- A small platform at the lower end of the lifting ropes. It anchors three air hoses, so that they don't pull on the tool's swivel.
- Datum: swivel axis. An M12 stud passes up through the piece from a 17 mm shoulder below; a square clevis screwed on to the stud clamps it from above. The lifting load goes from stud to clevis.
- Hose fittings screw into it: one M16 × 1.5 at (40, 40) mm, and two M12 × 1 at (40, 0) and (−40, 0).
- Room: the lowest turns of the coiled hose surround it, so it must stay within 80 mm of the axis.
- Load: only the pull of stretched hoses and clamping by the stud.
- Handled daily, dry hall. 60 a year.

Since the lifting load bypasses it, this piece only has to hold threads and lie flat under the clevis. One laser-cut plate of S235 does both, with no bends and no welding.

The fittings set the thickness. At 8 mm there are five turns of the M16 × 1.5 thread and eight of the M12 × 1, enough for a brass fitting that a hose tugs at. The centre hole is 12.5 mm, which slips over the M12 stud and leaves the 17 mm shoulder a ring to bear on.

The outline follows the fittings and stays about 75 mm from the axis at its farthest corner, inside the hose coil. At least 10 mm of metal remains outside the M16 hole. All corners are rounded, because hoses and hands touch them. Zinc plating protects the threads better than paint, which would have to be masked there.

The part in build123d (millimetres):

```python
"""Rope yoke."""

from functools import cache
from build123d import *

LOW_UNIONS = ((40, 40), (-40, 0), (40, 0))
YOKE_T = 8
X, Y, Z = Vector(1, 0, 0), Vector(0, 1, 0), Vector(0, 0, 1)
UP = (Align.CENTER, Align.CENTER, Align.MIN)


def at(x=0, y=0, z=0, way=Z, ahead=None):
    """A place whose z points along way."""
    return Plane((x, y, z), x_dir=ahead or (Y if abs(way.X) > 0.9 else X), z_dir=way).location


def outline(*points, plane=Plane.XY):
    """A closed sketch through (x, y) or (x, y, corner radius)."""
    area = sum(a[0] * b[1] - b[0] * a[1] for a, b in zip(points, points[1:] + points[:1]))
    with BuildSketch(plane) as sketch:
        Polygon(*[p[:2] for p in points[:: 1 if area > 0 else -1]], align=None)
        for p in points:
            if len(p) > 2:
                fillet(sketch.vertices().sort_by_distance((*p[:2], 0))[0], p[2])
    return sketch.sketch


def bosses(d, length, points, way=Z, mode=Mode.ADD):
    with Locations(*[at(*p, way=way) for p in points]):
        Cylinder(d / 2, length, align=UP, mode=mode)


def holes(d, depth, points, way=Z):
    bosses(d, depth, points, way, Mode.SUBTRACT)


@cache
def make_rope_yoke():
    with BuildPart() as plate:  # inside the coils
        extrude(outline((-58, -16, 10), (-14, -38, 12), (14, -38, 12), (58, -16, 10), (58, 58, 18), (20, 58, 15), (-58, 16, 10)), YOKE_T)
        holes(12.5, YOKE_T, [(0, 0)])
        holes(16, YOKE_T, LOW_UNIONS[:1])
        holes(12, YOKE_T, LOW_UNIONS[1:])
    return plate.part


result = make_rope_yoke()
```
